Two circuit boards are to stand upright at the front of a robot's trunk, facing forward. Design the part that holds them.

It fixes to the front edge of an aluminium plate, 5 mm thick, with M2.5 threads 56 mm either side of the middle. Heights are from the middle of that edge.

- Driver board: 104 × 44 mm, centre 4 mm up, holes at ±48 across and ±18 in height.
- Controller board: 100 × 38 mm, centre 50 mm up, holes at ±46 and ±15.

Both stand off on 5 mm spacers, with M2.5 screws and nuts. Solder joints on their backs must not find a path to metal. The fixing screws have to be reachable with the boards in place, so that the whole set comes off as a unit.

Pushing in a plug, up to 64 mm above the edge, takes 20 N. Two sets a year.

A plain sheet behind both boards is enough, and glass-epoxy (FR4) without copper insulates it from the solder joints.

The sheet is 124 mm wide and 99 mm high, 6 mm beyond the boards above and below. Its two fixing holes, at ±56 mm, lie outside the driver board, whose edge is at ±52 mm. A 4.5 mm screw head clears the board there by almost 2 mm, so the loaded carrier can be unscrewed from the front.

At 3 mm thick, a push of 20 N at 64 mm gives 1.3 N m at the fixing screws. The sheet tips over the edge's upper corner, 2.5 mm above them, where 20 N × 61.5 mm = 1.2 N m is left, and only the two screws hold it back. Counting 12 mm of its width at each, 24 mm in all, that makes about 34 MPa. ABS yields at about 40 MPa, which leaves too little in hand for plugs that are pushed in again and again. So the sheet is of glass-epoxy, which insulates as well and bears over 300 MPa in bending, more than eight times what the plugs ask of it.

All ten holes are 2.9 mm, clear for M2.5, so no threads are cut in plastic that would wear when boards are changed. A router cuts outline and holes in one clamping, with 2 mm corners, and only burrs are left to take off. The dust of glass-epoxy must be drawn off at the cutter. A laser would char this sheet.

CAD program (build123d, mm):

```python
"""Board carrier."""

from functools import cache
from build123d import *

CLEAR = {2: 2.4, 2.5: 2.9, 3: 3.4, 4: 4.5}
PLATE_T = 5
RAIL_Z, RAIL_STEP = 57, 210
STRUT_H = 13
STRUT_LAP = 8
SHOULDER_TOP = RAIL_Z + RAIL_STEP + STRUT_H / 2 - STRUT_LAP
SHOULDER_UNDER = SHOULDER_TOP - PLATE_T
CARRIER_T = 3                   # glass-epoxy sheet (FR4) without copper
CARRIER_W = 124
CARRIER_Z = (239, 338)
CARRIER_SCREW_Y = 56
CONTROLLER = dict(w=100, h=38, holes=[(x, y) for x in (-46, 46) for y in (-15, 15)])
DRIVER = dict(w=104, h=44, holes=[(x, y) for x in (-48, 48) for y in (-18, 18)])
CONTROLLER_Z, DRIVER_Z = 313, 267
CARRIER_HOLES = [(x, y + z) for board, z in ((CONTROLLER, CONTROLLER_Z), (DRIVER, DRIVER_Z)) for x, y in board["holes"]]
CARRIER_SCREWS = [(s * CARRIER_SCREW_Y, SHOULDER_UNDER + PLATE_T / 2) for s in (-1, 1)]


@cache
def make_carrier():
    """X runs across the trunk, Y is the height above the hip; the middle of the plate's edge is at Y = 263."""
    with BuildPart() as plate:
        with BuildSketch():
            with Locations((0, sum(CARRIER_Z) / 2)):
                RectangleRounded(CARRIER_W, CARRIER_Z[1] - CARRIER_Z[0], 2)
            with Locations(*CARRIER_HOLES, *CARRIER_SCREWS):
                Circle(CLEAR[2.5] / 2, mode=Mode.SUBTRACT)
        extrude(amount=CARRIER_T)
    return plate.part


result = make_carrier()
```
